This part is the fulcrum of a hand lever, on the front of an upright wall.

- The pivot is an M3 screw 40 mm long with a 4 mm nut. It lies level, parallel to the wall and 9 mm in front of it.
- The lever is a 6 mm rod, cross-drilled for the pivot. It stands upright there, then bends back on a 10 mm centre-line radius into a tail 14 mm below the pivot, which passes through the wall in an opening 15 mm wide, whose round top is 2 mm below the pivot.
- It swings 16° with the tail rising and 4° the other way.
- Both ends are pressed down: in front by up to 50 N, behind by 39 N.
- The wall has two 4 mm holes, 20 mm apart and 7 mm above the pivot, reached from behind. ST3.5 tapping screws stand 7 mm out of its front.
- A turning screw passes 24 mm in front of it.
- Stain splashes. 400 a year.

Both forces on the lever point down, so the pivot carries 50 + 39 = 89 N. A fork holds the pivot screw on both sides of the rod: 89 N over 3 x 25.6 mm of bore is 1.2 MPa. Acetal guides the turning rod without oil, and the block is milled from it.

The slot is 6.4 mm wide for the 6 mm rod and open in front, so the lever goes in from there. A 2 mm web at the wall joins the cheeks. The block ends 6 mm below the pivot because the lever's bend swings up to within about 0.8 mm of the web.

Each 12.8 mm cheek leaves at least 4.6 mm of plastic beside its screw hole, and 4 mm between that hole and the pivot's. The load hangs 9 mm from the wall, and the screws sit 13 mm above the block's lower edge: 89 x 9/13 = 62 N, or 31 N a screw.

The part in build123d (millimetres):

```python
"""Lever block. y = 0 is the wall's front and x = 0 the middle of the lever; the pivot is at y = 9, z = 134."""

from build123d import *

X = Vector(1, 0, 0)
Y = Vector(0, 1, 0)
UP = (Align.CENTER, Align.CENTER, Align.MIN)
CUT = Mode.SUBTRACT
TOP_Z = 190
BULK_Y = 182
BULK_T = 12
BULK_FACE = BULK_Y + BULK_T
PILOT = {2.9: 2.3, 3.5: 2.8, 4.2: 3.3}  # for tapping screws
LEVER_D = 6
LEVER_Y = 203
LEVER_Z = 134
PIVOT_D = 3.1
BLOCK_HALF = 16
LEVER_SCREWS = 10
BLOCK_SCREW_Z = 141
BLOCK_WEB = 2


def aim(point, way):
    """A place whose z axis points along way."""
    return Plane(point, z_dir=way).location


def span(u0, u1, v0, v1, radius=0, mode=Mode.ADD):
    """A rectangle between bounds, in the open sketch."""
    w, h = u1 - u0, v1 - v0
    with Locations(((u0 + u1) / 2, (v0 + v1) / 2)):
        if not radius:
            Rectangle(w, h, mode=mode)
        elif 2 * radius > min(w, h) - 0.01:
            SlotOverall(max(w, h), min(w, h), rotation=90 * (h > w), mode=mode)
        else:
            RectangleRounded(w, h, radius, mode=mode)


def block(x0, x1, y0, y1, z0, z1, mode=Mode.ADD):
    with Locations((min(x0, x1), min(y0, y1), min(z0, z1))):
        Box(abs(x1 - x0), abs(y1 - y0), abs(z1 - z0), align=Align.MIN, mode=mode)


def holes(points, way, d, depth):
    with Locations(*[aim(p, way) for p in points]):
        Cylinder(d / 2, depth, align=UP, mode=CUT)


with BuildPart() as clevis:
    with BuildSketch(Plane.XZ):
        span(-BLOCK_HALF, BLOCK_HALF, LEVER_Z - 6, BLOCK_SCREW_Z + 8)
    extrude(amount=-17)
    block(-LEVER_D / 2 - 0.2, LEVER_D / 2 + 0.2, BLOCK_WEB, 17, 0, TOP_Z, CUT)
    holes([(-BLOCK_HALF, LEVER_Y - BULK_FACE, LEVER_Z)], X, PIVOT_D, 2 * BLOCK_HALF)
    holes([(u, 0, BLOCK_SCREW_Z) for u in (-LEVER_SCREWS, LEVER_SCREWS)], Y, PILOT[3.5], 17)

result = clevis.part
```
